At the top of a robot's elbow the cable harness ends, and customers plug in their tools. One part should hold both.

It stands on one machined flat, about 30 mm wide and 200 mm long across the arm, with two M8 threads 168 mm apart. Take the point midway between them as datum. Some 90 mm behind it, the cast housing has risen to about 35 mm above the flat. The harness is 72 mm thick and needs something to be tied to where its middle passes, near a point 55 mm behind, 35 mm to the near side and 66 mm up. The outlets face away from the arm on the far side: a socket with an M20 thread and an air coupling with a G3/8 thread, each held by a nut. Keep them behind the screw line and high enough for a hand.

Customers tug: allow 200 N at either outlet. Indoors, with spatter. 800 a year.

A strip bent into a hoop reaches both threads and gives the harness something to be tied to at about the right height. The harness's middle is 39 mm behind the hoop's edge, but its side only 3 mm. It is S235, 5 mm thick and 32 mm wide, laser-cut flat with all its holes, then bent four times and powder-coated.

The hoop is 132 mm wide and 76 mm high. Its feet turn outward, so the M8 screws can be driven from above.

The outlets sit on a tab that grows out of the far leg in the same blank, so no second bracket is needed. Their holes, 20.2 and 17 mm, lie 36 mm apart, which leaves room for both nuts. A 200 N tug on the outer socket bends the tab most at the air hole, where 13 mm of width is left: 200 × 36 / 54 = 133 MPa, well below yield.

The tab's free end is rounded to a radius of 15 mm, which leaves 2 mm to the cast housing. With corners of 6 mm its lower edge would clear the housing by only about 1 mm, which casting and paint can use up. The tab's top edge meets the leg just where the bend begins, where a plain corner can tear or bulge in the press; so a notch is cut into the tab there, beside the leg, 5 mm wide and 8 mm deep. The 22 mm of width left below it bears the same tug at 200 × 56 / 92 = 122 MPa.

The model, in FreeCAD:

```python
"""Portal."""

import math
import FreeCAD as App
import Part
from FreeCAD import Vector

CLEARANCE = {3: 3.4, 4: 4.5, 5: 5.5, 6: 6.6, 8: 9, 10: 11, 12: 13.5, 16: 17.5}
PORTAL_WIDTH, PORTAL_HEIGHT, PORTAL_DEPTH, PORTAL_FOOT, PORTAL_T = 132, 76, 32, 28, 5
PORTAL_BOLTS = [(0, -84), (0, 84)]
OUTLET_TAB, OUTLETS = (-92, 36, 66), {"User socket": (-72, 51), "Air coupling": (-36, 51)}  # on the portal's far leg
SOCKET_HOLES = {"User socket": 20.2, "Air coupling": 17}
TAB_END, TAB_NOTCH = 15, (5, 8)  # the end's radius clears the cast housing; the notch, width and depth, frees the tab from the leg's upper bend
NOTCH_R = 2


def bend(shape, corners, r):
    """Rounds the edges along X that pass through (|y|, z) corners."""
    edges = [e for e in shape.Edges
             if abs(e.CenterOfMass.x) < 0.001
             and any(abs(abs(e.CenterOfMass.y) - y) < 0.001 and abs(e.CenterOfMass.z - z) < 0.001 for y, z in corners)]
    return shape.makeFillet(r, edges)


def bent_strip():
    """The portal's strip, with inner bend radii equal to its thickness."""
    end = PORTAL_WIDTH / 2 + PORTAL_FOOT + 4
    outer, inner = PORTAL_WIDTH / 2, PORTAL_WIDTH / 2 - PORTAL_T
    top, under = PORTAL_HEIGHT, PORTAL_HEIGHT - PORTAL_T
    half = [(inner, under), (inner, 0), (end, 0), (end, PORTAL_T), (outer, PORTAL_T), (outer, top)]
    corners = half + [(-y, z) for y, z in reversed(half)]
    points = [Vector(-PORTAL_DEPTH / 2, y, z) for y, z in corners]
    strip = Part.Face(Part.makePolygon(points + points[:1])).extrude(Vector(PORTAL_DEPTH, 0, 0))
    strip = bend(strip, [(outer, PORTAL_T), (inner, under)], PORTAL_T)
    return bend(strip, [(inner, 0), (outer, top)], 2 * PORTAL_T)


def outlet_tab():
    """The tab beside the far leg, with its round end and its notch."""
    far_leg = PORTAL_WIDTH / 2
    x0, z0, z1 = OUTLET_TAB
    leg = -PORTAL_DEPTH / 2
    notch, floor = leg - TAB_NOTCH[0], z1 - TAB_NOTCH[1]
    r, s = NOTCH_R, NOTCH_R * math.sqrt(0.5)

    def p(x, z):
        return Vector(x, far_leg, z)

    edges = [
        Part.LineSegment(p(leg, z0), p(x0 + TAB_END, z0)),
        Part.Arc(p(x0 + TAB_END, z0), p(x0, (z0 + z1) / 2), p(x0 + TAB_END, z1)),
        Part.LineSegment(p(x0 + TAB_END, z1), p(notch, z1)),
        Part.LineSegment(p(notch, z1), p(notch, floor + r)),
        Part.Arc(p(notch, floor + r), p(notch + r - s, floor + r - s), p(notch + r, floor)),
        Part.LineSegment(p(notch + r, floor), p(leg - r, floor)),
        Part.Arc(p(leg - r, floor), p(leg - r + s, floor + r - s), p(leg, floor + r)),
        Part.LineSegment(p(leg, floor + r), p(leg, z0)),
    ]
    wire = Part.Wire([e.toShape() for e in edges])
    return Part.Face(wire).extrude(Vector(0, -PORTAL_T, 0))


portal = bent_strip().fuse(outlet_tab()).removeSplitter()

reach = 20
for x, y in PORTAL_BOLTS:
    portal = portal.cut(Part.makeCylinder(CLEARANCE[8] / 2, reach, Vector(x, y, -reach / 2)))
for name, (x, z) in OUTLETS.items():
    start = Vector(x, PORTAL_WIDTH / 2 - reach / 2, z)
    portal = portal.cut(Part.makeCylinder(SOCKET_HOLES[name] / 2, reach, start, Vector(0, 1, 0)))

result = portal
Part.show(result)
```
